The thumb of a prosthetic hand pivots on a fixed pin that crosses the palm side of the frame. Distances run from the outer face of the side plate, in mm.

- Side plate: 0 to 3, with a reamed 6 mm hole. The pin must sit tight here.
- Thumb: two plastic bushes of 6 mm bore between 8 and 27.
- Lug of the gear case: 27.15 to 31.15, with a 6.05 mm hole that the pin slides into. The pin must not work its way out.
- Load from thumb and link: about 320 N, nearly all of it on the bush nearer the side plate.
- The outer end is in plain sight, and sweat and sleeves touch it.
- 400 a year, alike for both hands.

Sweat and plain sight call for stainless steel. I use 303, which turns well, and polish the head.

The shank has two sizes. Under the head it is 6.03 mm for a press fit in the plate, with a 0.5 mm ramp to lead it in. Beyond that it is 5.97 mm, so it slides through bushes and lug. A groove just behind the lug takes a 5 mm retaining clip, with 0.3 mm of play for the sheet's varying thickness.

Plate and lug hold the pin at both ends. The 320 N then bends it with about 1.6 N m, or 75 MPa.

The head is 11 mm across and 2.5 mm high, domed so that sleeves don't catch on it. It also stops the pin against the plate. The shank is turned against a centre because it is slender, and the head is domed in a second set-up. With a plain tail end, nearly 34 mm of a 6 mm shank would stand out of the chuck unsupported, so that end has a 60° centre hole, 2 mm across at the mouth. Its 1 mm pilot reaches 2 mm deep and keeps the centre's point clear. Under the clip's groove, 2 mm of metal is left round it.

The model, in CadQuery:

```python
"""Thumb pin. z = 0 is the underside of its head, on the side plate's outer face; the shank runs toward -z."""

import math

import cadquery as cq

PIVOT_BUSH = (6, 8, 4, 12, 1)
BUSH_BORE = PIVOT_BUSH[0]
BUSH_FLANGE_T = PIVOT_BUSH[4]
THUMB_CLIP = (5, 11, 0.7)
LEAD_IN, END_PLAY, RUNNING_PLAY, SLIP, PRESS = 0.3, 0.1, 0.03, 0.05, 0.03
SHEET_PLAY = 0.3  # end play across a side plate, whose thickness varies
PLATE_T, NEAR_Y, FAR_Y = 3, -27, 20  # thickness of the frame's two side plates, and where their inner faces lie across the hand
FINGER_W = 9
THUMB_W = 17  # its pad faces 4 of the index and 4 of the middle finger
INDEX_Y = NEAR_Y + BUSH_FLANGE_T + END_PLAY + FINGER_W / 2
FINGER_PITCH = (FAR_Y - BUSH_FLANGE_T - END_PLAY - FINGER_W / 2 - INDEX_Y) / 2
PIVOT_HEAD_D = 11
PIVOT_HEAD_T = 2.5
PIVOT_DOME = 1.3
PIN_TAIL = 1.5
CENTRE_D, CENTRE_PILOT_D, CENTRE_DEPTH = 2, 1, 2  # 60° centre hole in the tail end, for turning: mouth, pilot, whole depth
PIVOT_RAMP = 0.5  # it leads the thumb pin's press fit into the side plate
LUG_T = 4
THUMB_Y = INDEX_Y + FINGER_PITCH / 2
LUG_Y = THUMB_Y + THUMB_W / 2 + BUSH_FLANGE_T + END_PLAY + LUG_T / 2
CLIP_Y = LUG_Y + LUG_T / 2 + SHEET_PLAY
PIVOT_GROOVE = CLIP_Y - NEAR_Y + PLATE_T

r = PIVOT_HEAD_D / 2
press_r = (BUSH_BORE + PRESS) / 2
shank_r = (BUSH_BORE - RUNNING_PLAY) / 2
groove_r = THUMB_CLIP[0] / 2
groove_end = -PIVOT_GROOVE - THUMB_CLIP[2] - SLIP
tail = -PIVOT_GROOVE - THUMB_CLIP[2] - PIN_TAIL
centre_cone = (CENTRE_D - CENTRE_PILOT_D) / 2 * 3**0.5

# the dome is level at the axis
dome_r = (r**2 + PIVOT_DOME**2) / (2 * PIVOT_DOME)
half_angle = math.atan2(PIVOT_DOME, r)
dome_mid = (
    dome_r * math.sin(half_angle),
    PIVOT_HEAD_T - dome_r * (1 - math.cos(half_angle)),
)

pin = (
    cq.Workplane("XZ")
    .polyline(
        [
            # centre hole
            (0, tail + CENTRE_DEPTH),
            (CENTRE_PILOT_D / 2, tail + CENTRE_DEPTH),
            (CENTRE_PILOT_D / 2, tail + centre_cone),
            (CENTRE_D / 2, tail),
            # tail and clip groove
            (shank_r - LEAD_IN, tail),
            (shank_r, tail + LEAD_IN),
            (shank_r, groove_end),
            (groove_r, groove_end),
            (groove_r, -PIVOT_GROOVE),
            (shank_r, -PIVOT_GROOVE),
            # press fit
            (shank_r, -PLATE_T - PIVOT_RAMP),
            (press_r, -PLATE_T),
            (press_r, 0),
            # head
            (r, 0),
            (r, PIVOT_HEAD_T - PIVOT_DOME),
        ]
    )
    .threePointArc(dome_mid, (0, PIVOT_HEAD_T))
    .close()
    .revolve(360, (0, 0), (0, 1))
)

result = pin
```
